Over the bed, a leg trainer's drive hangs on a telescopic arm, and this is the arm's fixed half. With the swivel axis as zero and x toward the drive, a ring 112 mm wide joins its top at x 0, and a 20 mm cable passage comes down through the ring. Inside slides a steel tube 60 mm wide and 70 mm high with 150 mm of travel. Fully out, its load of 537 N acts at x 455, and its own rear bearing points stand at x 2. A screw that drives it is held at the rear end. Parts on the slider come back to x 159 at the top. An M8 hand screw must clamp the slider from one side; its thread is in a boss, 24 mm wide and 12 mm high, that is welded on outside. The motion has to feel free of play although tubes vary in size. There are 800 a year.

Box tube of 70 x 80 x 3 mm leaves 2 mm round the slider on every side, just enough for thin plastic pads. It is sawn to 355 mm, from x -200 to 155, so that it ends 4 mm before the parts on the slider.

The load makes 537 N x 0.455 m = 244 N m at the swivel. Less the 20 mm cable hole, bending there is about 15 MPa.

The front bearing points are at x 141. With the slider fully out they lie 139 mm from the rear ones and take about 1,750 N. Two 10 mm holes in the floor and one in a side hold fixed pads where the load presses. Opposite them, M14 x 1 threads take plastic screws that are set to each tube, which removes the play.

Four 5.5 mm holes fix the end piece that holds the screw, and a 9 mm hole passes the clamp. A 44 mm access hole is milled in the top.

The part in CadQuery (millimetres):

```python
"""Outer boom."""

import cadquery as cq

CLEAR = {3: 3.4, 4: 4.5, 5: 5.5, 6: 6.6, 8: 9, 10: 11}  # ISO 273, medium

PAD_PEG = 10
PAD_SCREW_D = 14
PAD_SCREW_MOUTH = PAD_SCREW_D + 0.6

BOOM_W = 70
BOOM_H = 80
BOOM_WALL = 3
BOOM_R = 1.5 * BOOM_WALL
BOOM_X = (-200, 155)
BOOM_L = BOOM_X[1] - BOOM_X[0]

PAD_X, PAD_Y = BOOM_X[1] - 14, 17
END_T, BOOM_KNOB_AT, ACCESS_X, ACCESS_D, CABLE_BORE = 15, (85, 20), -158, 44, 20
END_SCREW_X, END_SCREW_Z = BOOM_X[0] + END_T / 2, 22
DRILL_DEPTH = BOOM_WALL + 1  # through one wall only

bore = (
    cq.Workplane("YZ", origin=(BOOM_X[0], 0, 0))
    .rect(BOOM_W - 2 * BOOM_WALL, BOOM_H - 2 * BOOM_WALL)
    .extrude(BOOM_L)
    .edges("|X")
    .fillet(BOOM_R - BOOM_WALL)
)
boom = (
    cq.Workplane("YZ", origin=(BOOM_X[0], 0, 0))
    .rect(BOOM_W, BOOM_H)
    .extrude(BOOM_L)
    .edges("|X")
    .fillet(BOOM_R)
    .cut(bore)
)

# top: pad screws, cable bore and access hole
boom = (
    boom.faces(">Z")
    .workplane(origin=(0, 0, 0))
    .pushPoints([(PAD_X, -PAD_Y), (PAD_X, PAD_Y)])
    .cskHole(PAD_SCREW_D, PAD_SCREW_MOUTH, 90, depth=DRILL_DEPTH)
    .pushPoints([(0, 0)])
    .hole(CABLE_BORE, DRILL_DEPTH)
    .pushPoints([(ACCESS_X, 0)])
    .hole(ACCESS_D, DRILL_DEPTH)
)

# bottom: pads
boom = (
    boom.faces("<Z")
    .workplane(origin=(PAD_X, 0, 0))
    .pushPoints([(0, -PAD_Y), (0, PAD_Y)])
    .hole(PAD_PEG, DRILL_DEPTH)
)

# front: pad screw, knob, and the end screws through both sides
boom = (
    boom.faces("<Y")
    .workplane(origin=(0, 0, 0))
    .pushPoints([(PAD_X, 0)])
    .cskHole(PAD_SCREW_D, PAD_SCREW_MOUTH, 90, depth=DRILL_DEPTH)
    .pushPoints([BOOM_KNOB_AT])
    .hole(CLEAR[8], DRILL_DEPTH)
    .pushPoints([(END_SCREW_X, -END_SCREW_Z), (END_SCREW_X, END_SCREW_Z)])
    .hole(CLEAR[5])
)

# back: pad
boom = (
    boom.faces(">Y")
    .workplane(origin=(PAD_X, 0, 0))
    .pushPoints([(0, 0)])
    .hole(PAD_PEG, DRILL_DEPTH)
)

result = boom
```
